When a gripper tips a tray forward, something at the ends of its two fingers must stop the tray from sliding out.
- The finger's end face is 18 mm wide and 84 mm high. Datum: its inner lower corner.
- The end face has two M5 threads, 9.6 mm deep. Both are 9 mm outward of the datum, one 17 mm and one 67 mm above it.
- A pad on the finger holds the tray's side 8 mm inward of the datum. The tray's bottom is level with the datum, and its front wall stands just behind the end face.
- With the jaws open, the pad is 25 mm away from the tray, and the part must still pass the tray's side.
- The upper half of the 80 mm front wall stays uncovered.
- Load: a 7 kg tray at twice its weight, 140 N, on one finger at worst.
- It should fit the left and the right finger alike. 800 a year.

This can be a flat plate screwed to the end of the finger, with a lip that reaches in front of the tray. The lip extends 22 mm inward of the finger, so it covers 14 mm of the tray's front wall. With the jaws open it clears the tray by 11 mm. It ends 26 to 28 mm above the tray's bottom. Higher up, the plate steps back behind the pad's face and leaves the wall free. Downward it runs 38 mm below the finger.

Two plain 5.5 mm holes take M5 screws into the finger. Without counterbores the plate has no front or back, so turning it over makes it fit the other hand.

I cut it by laser from 12 mm 6061, drill it in a jig, tumble and anodise it. At 140 N the lip's stress is only a few MPa.

CAD program (build123d, mm):

```python
"""Finger tip, as it sits on the left finger. x points out of the finger's end, y outward and z up; the brief's datum is at (325, 208, -42)."""

import math
from typing import NamedTuple
from build123d import *

X = Vector(1, 0, 0)
Y = Vector(0, 1, 0)
PITCH = {4: 0.7, 5: 0.8, 6: 1, 8: 1.25, 10: 1.5, 12: 1.75, 16: 2}
CLEARANCE = {4: 4.5, 5: 5.5, 6: 6.6, 8: 9, 10: 11, 12: 13.5, 16: 18}
COUNTERBORE = {4: 8, 5: 9.5, 6: 11, 8: 14.5, 10: 17.5, 12: 20, 16: 34}


class Screws(NamedTuple):
    """Screws through one joint face. way points to the heads, grip is what they clamp, sink is the counterbore above their seat."""
    points: list
    way: Vector
    size: int
    length: int
    grip: float
    sink: float = 0
    through: float = 0  # thickness of the tapped piece, where the thread runs right through

    @property
    def thread(self):
        return self.through or self.length - self.grip + 2 * PITCH[self.size]

    @property
    def drilled(self):
        return self.through or self.thread + 3 * PITCH[self.size]

    def within(self, place):
        """The same screws, seen from a piece that stands at place."""
        back = place.inverse()
        return self._replace(points=[point(back, p) for p in self.points], way=heading(back, self.way))


def point(frame, p):
    return (frame * Pos(Vector(p))).position


def heading(frame, way):
    return point(frame, way) - frame.position


def facing(at, way, across=None):
    """A place whose z points along way."""
    return Plane(Vector(at), x_dir=across or (Y if abs(way.X) > 0.9 else X), z_dir=way).location


FINGER_INNER = 208
FINGER_OUTER = 226
FINGER_END = 325
FINGER_Y = (FINGER_INNER + FINGER_OUTER) / 2
TIP_OUTLINE, TIP_THICKNESS = [(192, -74, 6), (221, -74, 6), (221, 32, 6), (212, 32, 6), (200, -8, -6), (192, -22, 6)], 12  # its lip stands before the tray's front wall
TIP_SCREWS = Screws([(FINGER_END, FINGER_Y, z) for z in (-25, 25)], X, 5, 20, TIP_THICKNESS)
CUT = Mode.SUBTRACT


def across(way, level):
    """The sketch plane across an axis: (y, z) across x, (x, z) across y, (x, y) across z."""
    return Plane.YZ.offset(level) if way.X else Plane.XZ.offset(-level) if way.Y else Plane.XY.offset(level)


def tangents(arcs, inset=0):
    """Start, middle, end and signed radius of each arc of an outline."""
    rounds = [(Vector(u, v), r - inset) for u, v, r in arcs]
    normals = []
    for (a, ra), (b, rb) in zip(rounds, rounds[1:] + rounds[:1]):
        normals.append(math.atan2((b - a).Y, (b - a).X) - math.acos((ra - rb) / (b - a).length))
    spans = []
    for k, (centre, r) in enumerate(rounds):
        sense = math.copysign(1, r)
        turn = sense * ((sense * (normals[k] - normals[k - 1])) % math.tau)
        spans.append((*(centre + Vector(math.cos(t), math.sin(t)) * r for t in (normals[k - 1] + turn * f for f in (0, 0.5, 1))), r))
    return spans


def outline(way, level, arcs, inset=0):
    if len(arcs) == 1:
        edges = [Edge.make_circle(arcs[0][2] - inset, Plane(arcs[0][:2]))]
    else:
        spans, edges = tangents(arcs, inset), []
        for span, following in zip(spans, spans[1:] + spans[:1]):
            edges += [Edge.make_three_point_arc(*span[:3]), Edge.make_line(span[2], following[0])]
    return across(way, level) * Face(Wire(edges))


def chamfered(profile):
    """The (radius, z) corners of a turned profile with its chamfers cut."""
    corners, out = [Vector(c[0] / 2, c[1]) for c in profile], []
    for k, corner in enumerate(corners):
        neighbours = (corners[k - 1], corners[(k + 1) % len(corners)])
        out += [corner + (n - corner).normalized() * profile[k][2] for n in neighbours] if len(profile[k]) > 2 else [corner]
    return [(p.X, p.Y) for p in out]


def turned(profile, places=Location(), mode=Mode.ADD):
    section = Face(Wire.make_polygon([(r, 0, z) for r, z in chamfered(profile)]))
    solid = revolve(section, Axis.Z, mode=Mode.PRIVATE).solid()
    return add([place * solid for place in (places if isinstance(places, list) else [places])], mode=mode)


def square_to(way):
    return way.cross(Y if abs(way.Y) < 0.9 else X).normalized()


def clear(screws):
    hole, seat, top = CLEARANCE[screws.size], screws.grip, screws.grip + screws.sink
    above = [(COUNTERBORE[screws.size], seat), (COUNTERBORE[screws.size], top)] if screws.sink else []
    turned([(0, 0), (hole, 0), (hole, seat), *above, (0, top)], [facing(p, screws.way, square_to(screws.way)) for p in screws.points], CUT)


arcs = TIP_OUTLINE
screws = TIP_SCREWS
thickness = TIP_THICKNESS
start = 0

level, sense = Vector(screws.points[0]).dot(screws.way) + start, sum(screws.way)
with BuildPart() as piece:
    extrude(outline(screws.way, level * sense, arcs), thickness, dir=screws.way)
    clear(screws)

result = piece.part
```
